A robot cleaner's front rests on a trailing caster, and its owner must be able to pull the wheel out by hand to clear hair. The chassis offers a round well 47 mm across, with its roof 34 above the floor and a plain 4.2 mm socket going up from the roof's centre. A 4 mm steel stem, with a head 7 across and 1.4 high, has to be held firmly by this part and turns in that socket. The wheel is 26 across and 16 wide, 16.8 over its hub, and turns on a 3 × 24 mm steel pin 13 above the floor. In the worst case the whole robot, 27 N, stands on it, amid dust and damp. 100,000 are needed yearly.

A wheel that comes out by hand needs a snap, and a snap needs a plastic that bends again and again: nylon, moulded in one piece.

The axle trails 8 mm behind the stem. The wheel's rear corner then sweeps √(21² + 8²) = 22.5, inside the well's 23.5; much more trail would rub.

Each cheek has a seat open below. Its neck is 2.43 wide for the 3 mm pin. An 8 mm slit above the seat frees a finger 2.3 thick, which bends 0.58 to let the pin pass, a strain of 2 to 3%. Load from the floor pushes the pin up into the solid part of the seat, away from the neck.

A disc 41 across and 2 thick joins the cheeks. The boss on it bears on the well's roof and, with the disc, grips 5.6 mm of the stem in a 3.94 bore, above a lead-in of 0.4. A slide in the mould forms both seats.

The part in FreeCAD (millimetres):

```python
"""Caster fork."""

import FreeCAD as App
import Part
from FreeCAD import Vector
from math import cos, radians, sin, sqrt, tan, atan2, pi

SIDES = (1, -1)  # left, right
WALL, STEEP = 2, 0.6  # STEEP: the draft of tall ribs, posts and deep cores
CASTER_R = 13
CASTER_W = 16
CASTER_TRAIL = 8
CASTER_ROOF = 34
FORK_Z, STEM_D, AXLE_D = 28, 4, 3


def outline(*corners):
    """A polygon through (x, y, z)."""
    points = [Vector(*c) for c in corners]
    return Part.Face(Part.makePolygon(points + points[:1]))


def axle_seat():
    """Open below, with a slit that frees a barbed finger behind the axle: the wheel pulls out by hand, to be cleared of hair."""
    r = AXLE_D / 2 - 0.025

    def at(u, v):
        return Vector(-15, CASTER_TRAIL + u, CASTER_R + v)

    def line(*points):
        return [Part.LineSegment(at(*a), at(*b)).toShape() for a, b in zip(points, points[1:])]

    def arc(start, end):
        """Around the axle, between two angles."""
        points = [at(r * cos(a), r * sin(a)) for a in (start, (start + end) / 2, end)]
        return [Part.Arc(*points).toShape()]

    low = (0.95, -sqrt(r**2 - 0.95**2))
    high = (0.3, sqrt(r**2 - 0.3**2))
    edges = line((-r, 0), (-r, -2.2), (-2.5, -4.5), (2.5, -4.5), (0.95, -1.7), low)
    edges += arc(atan2(low[1], low[0]), 0)
    edges += line((r, 0), (r, 8), (0.3, 8), high)
    edges += arc(atan2(high[1], high[0]), pi)
    return Part.Face(Part.Wire(edges)).extrude(Vector(30, 0, 0))


cheek = CASTER_W / 2 + 1
top = FORK_Z + 0.5
side = outline(
    (-15, -9, top),
    (-15, CASTER_TRAIL - 5, CASTER_R - 4),
    (-15, CASTER_TRAIL + 3.7, CASTER_R - 4),
    (-15, CASTER_TRAIL + 4.2, top),
).extrude(Vector(30, 0, 0))
for y, radius in ((CASTER_TRAIL - 5, 2), (CASTER_TRAIL + 3.7, 0.8)):
    corner = Vector(0, y, CASTER_R - 4)
    side = side.makeFillet(radius, [e for e in side.Edges if e.CenterOfMass.distanceToPoint(corner) < 0.01])

cheeks = []
slope = (top - 5) * tan(radians(STEEP))
for s in SIDES:
    block = outline(
        (s * (cheek - 0.2), -15, top),
        (s * (cheek + 2.9), -15, top),
        (s * (cheek + 2.9 - slope), -15, 5),
        (s * (cheek - 0.2 + slope), -15, 5),
    ).extrude(Vector(0, 35, 0))
    cheeks.append(side.common(block))

boss_h = CASTER_ROOF - FORK_Z - WALL
boss = Part.makeCone(4.5 + boss_h * tan(radians(STEEP)), 4.5, boss_h, Vector(0, 0, FORK_Z + WALL))
fork = Part.makeCylinder(20.5, WALL, Vector(0, 0, FORK_Z))
fork = fork.multiFuse(cheeks + [boss]).removeSplitter()

stem_r = (STEM_D - 0.06) / 2
fork = fork.cut(Part.makeCylinder(stem_r, CASTER_ROOF - FORK_Z, Vector(0, 0, FORK_Z)))
# A chamfer at the mouth of the bore
fork = fork.cut(Part.makeCone(stem_r + 0.4, stem_r, 0.4, Vector(0, 0, FORK_Z)))
fork = fork.cut(axle_seat())

result = fork.removeSplitter()
Part.show(result)
```
